A drone's HDPE tank is lifted off and filled on the ground. Its outlet sticks out below, so the tank stands on a pair of these. Datum: the flat underside of the tank on the outlet's axis, x to the side, y aft, z up.

- The outlet is 62 mm across and reaches z = -39. It must stay off the ground.
- The contact with the ground runs from x = 34, y = -92 to x = 82, y = 30, mirrored on the other side. The tank must lean back 5 degrees.
- The underside is flat from about y = -78 to 32.
- In the aircraft, a metal strip passes below within x = ±24. The front edge of the opening is at y = -95.
- A full tank set down hard puts 260 N on each.
- Pesticides; it must never come off.
- 400 a year.

Only a weld is sure to stay on HDPE, so the runner is HDPE too, and a flat shape can be routed from 8 mm sheet. The same piece serves both sides.

It is 131 mm long, 52 mm high at the toe and 41 mm at the heel, which gives the 5 degree lean. The sole passes about 2 mm below the rear edge of the outlet, where they come closest.

The front edge is raked by 15 mm. The toe stands as far forward as it should, while the welded edge begins where the tank's underside is flat.

Inside, two windows leave a frame 7 mm wide with a post in the middle. If one post took the whole 260 N in compression, 7 x 8 mm would see 4.6 MPa, against a yield of some 22 MPa. The windows' corners have an 8 mm radius, and the ends of the sole are rounded by 2 mm.

The model, in CadQuery:

```python
"""Tank runner. Welded under the tank, with its sole below the outlet. x runs from toe to heel and y up, from the tank's underside straight above the toe; z is across the sheet.

RUNNER_TOE and RUNNER_HEEL are places (x, y) in the aircraft, where the outlet's axis is at y = 66."""

from math import dist, radians, tan
import cadquery as cq

WINDOW_CORNER = 8
RUNNER_TOE, RUNNER_HEEL, RUNNER_T, RUNNER_H, RUNNER_RAKE, RUNNER_RAIL, TANK_LEAN = (34, -26), (82, 96), 8, 52, 15, 7, 5

length, rise = dist(RUNNER_TOE, RUNNER_HEEL), (RUNNER_HEEL[1] - RUNNER_TOE[1]) * tan(radians(TANK_LEAN))
side = [(0, -RUNNER_H), (length, rise - RUNNER_H), (length, 0), (RUNNER_RAKE, 0)]
frame = (
    cq.Workplane("XY")
    .polyline(side)
    .close()
    .extrude(RUNNER_T / 2, both=True)
    .edges("|Z and (not >Y)")
    .fillet(2)
)
windows = (
    cq.Workplane("XY")
    .polyline(side)
    .close()
    .offset2D(-RUNNER_RAIL)
    .extrude(RUNNER_T / 2, both=True)
    .cut(cq.Workplane("XY").box(RUNNER_RAIL, 2 * RUNNER_H, 2 * RUNNER_T).translate((length / 2, 0, 0)))
    .edges("|Z")
    .fillet(WINDOW_CORNER)
)
runner = frame.cut(windows)

result = runner
```
